Needed: 300 a year of a screwed retainer for the pipe joints under a spin coater's removable bowl.

z 0 is the top face of the socket, which has an M45 × 1.5 outside thread and a 39 pocket. In the pocket lies a loose sealing ring, 35 across, its top at z 0 and its funnel 26 wide. Foam lifts it with about 2 N, and it must stay free to slide 2 each way. The bowl's pipe comes down through the retainer. It is 20 across with a tip of 17, and the tip may arrive 4.5 off axis. A plate lies 7 above the socket, with a 26 hole on the axis; solvent and resist that drip through this hole must end in the joint.

This retainer has to hold the ring without clamping it, guide the pipe and catch drips. It is turned from polypropylene, which resists the solvents.

The inner face seats on the socket's end, so tightening the thread can't jam the ring. The mouth is 26 wide: a 17 tip that is 4.5 off just passes (8.5 + 4.5 = 13). When the ring has slid by 2, its edge still lies 15.5 from the axis on the near side, so it can't escape.

Above the mouth the top flares to 44. That is wider than the 26 hole overhead, so drips land on the slope and run inward. The top is 4 thick and leaves 3 below the plate.

The skirt is 52 across and 11 long. A relief 2.5 long and 45.4 wide at the thread's inner end lets the face seat fully.

The model, in build123d:

```python
"""Socket cap."""

from build123d import *

CUT = Mode.SUBTRACT
UP = (0, 0, 1)
DOWN = (0, 0, -1)


def facing(at, way, x_dir=None):
    return Plane(at, x_dir=x_dir, z_dir=way).location


PLAY = 0.2  # of the relief round the thread, on the radius
THREAD_RELIEF = 2.5
SOCKET_D = 45
FLOAT_FUNNEL_D = 26
SOCKET_CAP_D = 52
SOCKET_CAP_T = 4
SOCKET_CAP_L = 11
SOCKET_CAP_FLARE = 44


def half_section(*points):
    """The outline of a turned piece, as (radius, z)."""
    with BuildSketch(Plane.XZ) as s:
        with BuildLine():
            Polyline(*points, close=True)
        make_face()
    return s.sketch


def boss(places, d, length, way=UP, mode=Mode.ADD):
    with Locations(*[facing(p, way) for p in places]):
        Cylinder(d / 2, length, align=(Align.CENTER, Align.CENTER, Align.MIN), mode=mode)


def drill(places, d, depth, way=DOWN):
    boss(places, d, depth, way, CUT)


out, neck, mouth = SOCKET_CAP_D / 2, SOCKET_D / 2, FLOAT_FUNNEL_D / 2
with BuildPart() as p:
    revolve(half_section((neck, -SOCKET_CAP_L), (out - 1, -SOCKET_CAP_L), (out, 1 - SOCKET_CAP_L), (out, SOCKET_CAP_T), (SOCKET_CAP_FLARE / 2, SOCKET_CAP_T),
                         (mouth, 1), (mouth, 0), (neck, 0)), Axis.Z)
    drill([(0, 0, 0)], SOCKET_D + 2 * PLAY, THREAD_RELIEF)

result = p.part
```
